- Closes the underside of an outdoor instrument's cast aluminium pedestal, which bolts down onto a flat pillar plate.
- It sits in a round recess 149 mm across and 2.2 mm deep. Nothing may stand below the pedestal's mounting face.
- Eight M3 threads, 7 mm deep, lie on a 139 mm circle in the recess floor, the first at 22.5°.
- Inside them a rubber ring, 123 to 130 mm across and 2 mm thick, lies in a step 1.5 mm deep. The part must squeeze it evenly.
- A 5 mm cable slides on the inner face as the instrument turns, between radii of 25 and 52 mm.
- Technicians remove the part to change the supply cable.
- Rain and condensation; 300 a year.

The recess depth decides the thickness. A 2 mm sheet seated on the recess floor stays 0.2 mm inside the mounting face, while 2.5 mm would stand proud and keep the pedestal off its pillar.

The plate seats on metal, so the rubber is always squeezed from 2 to 1.5 mm, however hard the screws are turned.

I use aluminium 5052-H32, laser-cut to a 148 mm disc, which leaves 0.5 mm all round. It resists weather and sits well with the aluminium pedestal. The eight holes are drilled and countersunk in a jig. Countersinks are needed because no screw head may project, and 2 mm is just enough: the cone takes 1.7 mm and leaves a 0.3 mm land.

The inner face is plain, so the moving cable finds no edge to rub on.

CAD program (CadQuery, mm):

```python
"""Bottom plate. Its outer face lies on z = 0."""

import cadquery as cq

CLEAR = {2: 2.4, 3: 3.4, 4: 4.5, 5: 5.5, 6: 6.6}
SINK = {2: 4.5, 3: 6.8, 5: 11.3}    # countersinks for ISO 10642
BOTTOM_D = 148
BOTTOM_T = 2
BOTTOM_PCD = 139

plate = (
    cq.Workplane("XY")
    .circle(BOTTOM_D / 2)
    .extrude(BOTTOM_T)
    .faces("<Z")
    .workplane(origin=(0, 0, 0))
    .polarArray(BOTTOM_PCD / 2, 22.5, 360, 8)
    .cskHole(CLEAR[3], SINK[3], 90)
)

result = plate
```
